The controller of a spot welding gun sits in a small welded box of 2 mm aluminium sheet, 168 x 100 mm outside and open at the top. Its wall edges are too thin to seal or to hold screws. Design the piece that finishes the opening so that a flat 2 mm cover can be screwed down on a foam gasket, 3 mm thick and squeezed to 2 mm. The cover takes M3 screws and comes off for service.

The board, 140 x 80 mm, is lowered in flat from above. Sockets in the end walls reach to about 11 mm below the walls' top edge. The joint to the walls must be tight against splashed cooling water and weld spatter dust. 60 a year.

A flat frame welded on top of the walls gives the gasket an even land. It is the box's own alloy, 5052 in 2 mm, so it welds to the walls without trouble, and laser cutting makes it in one pass.

Outside it measures 194 x 126 mm, a lip of 13 mm beyond the walls. The opening is 160 x 92 mm. The frame therefore covers the wall edges and 2 mm inside them, and the board still passes with 10 mm to spare at each end and 6 mm at each side.

Eight holes of 4.2 mm take clinch nuts for M3, because 2 mm of aluminium holds too little thread for a cover that is opened often. They lie 7 mm outside the walls, so no screw enters the sealed room. Holes at the corners and at mid-side keep the spacing to 91 mm or less. The frame is tumbled, and powder-coated with the box after welding.

The part in CadQuery (millimetres):

```python
"""Box rim."""

import cadquery as cq

BOX_L = 168
BOX_W = 100
BOX_T = 2
BOX_LIP = 13
COVER_SCREWS = [(i * (BOX_L / 2 + 7), j * (BOX_W / 2 + 7)) for i in (-1, 0, 1) for j in (-1, 0, 1) if i or j]

STANDOFF_HOLE = 4.2
thickness = BOX_T
hole = STANDOFF_HOLE

rim = (
    cq.Workplane("XY")
    .rect(BOX_L + 2 * BOX_LIP, BOX_W + 2 * BOX_LIP)
    .extrude(thickness)
    .edges("|Z")
    .fillet(6)
)
opening = (
    cq.Workplane("XY")
    .rect(BOX_L - 8, BOX_W - 8)
    .extrude(thickness)
    .edges("|Z")
    .fillet(4)
)
screw_holes = cq.Workplane("XY").pushPoints(COVER_SCREWS).circle(hole / 2).extrude(thickness)

result = rim.cut(opening).cut(screw_holes)
```
